This cover closes the service opening in a spraying drone's deck and also carries the battery.

Requirements, measured from the opening's centre, with y fore and aft:
- Cover an opening 192 mm across, on a flat rubber ring of 192 mm bore and 222 mm outside.
- Take eight M3 screws on a 105 mm radius, the first at 22.5 degrees from the x axis and the rest every 45 degrees.
- Carry the battery tray on four M3 screws at x = ±20, y = ±78 mm, each on a spacer 8 mm across.
- Support the 2.9 kg battery at 3.1 g, about 90 N downwards.
- Let no water through its face.
- Withstand fertiliser mist and daily rinsing.
- Quantity: 150 a year.

The load enters through the tray's screws and, once the tray sags, through the straps beneath it. A flat disc can carry both. The tray's screws are 80.5 mm from the centre, and the hatch screws at 105 mm.

Each end of the tray brings 45 N. Over that 24.5 mm lever, and counting only the 40 mm strip between two tray screws less their holes, the stress in 1.5 mm sheet is 45 x 24.5 / 13.7 = 80 MPa. If the straps, 48 mm from the centre, take it all, the 82 mm strip under the tray sees 45 x 57 / 30.8 = 83 MPa. 6061-T6 yields at about 276 MPa.

The disc is laser-cut and painted against fertiliser. Its diameter is 224 mm, which covers the rubber ring with 1 mm to spare all round.

The only openings are twelve 3.4 mm screw holes. Eight lie over the rubber, and the tray's spacers close the other four. There are no strap slots to leak.

The part in FreeCAD (millimetres):

```python
"""Hatch."""

import FreeCAD as App
import Part
from FreeCAD import Vector
from math import cos, radians, sin

CLEAR = {3: 3.4, 4: 4.5, 5: 5.5}
HATCH_T = 1.5
ARM_ANGLES = [247.5 + 45 * k for k in range(8)]  # directions of the eight hatch screws, anticlockwise from the x axis
INNER_POST_R = 105
HATCH_D = 224
BATTERY_SCREWS = [(x, y) for x in (-20, 20) for y in (-78, 78)]


def polar(r, angle):
    return r * cos(radians(angle)), r * sin(radians(angle))


INNER_POSTS = [polar(INNER_POST_R, a) for a in ARM_ANGLES]

hatch = Part.makeCylinder(HATCH_D / 2, HATCH_T)
holes = [
    Part.makeCylinder(CLEAR[3] / 2, HATCH_T + 2, Vector(x, y, -1))
    for x, y in INNER_POSTS + BATTERY_SCREWS
]
hatch = hatch.cut(holes)

result = hatch
Part.show(result)
```
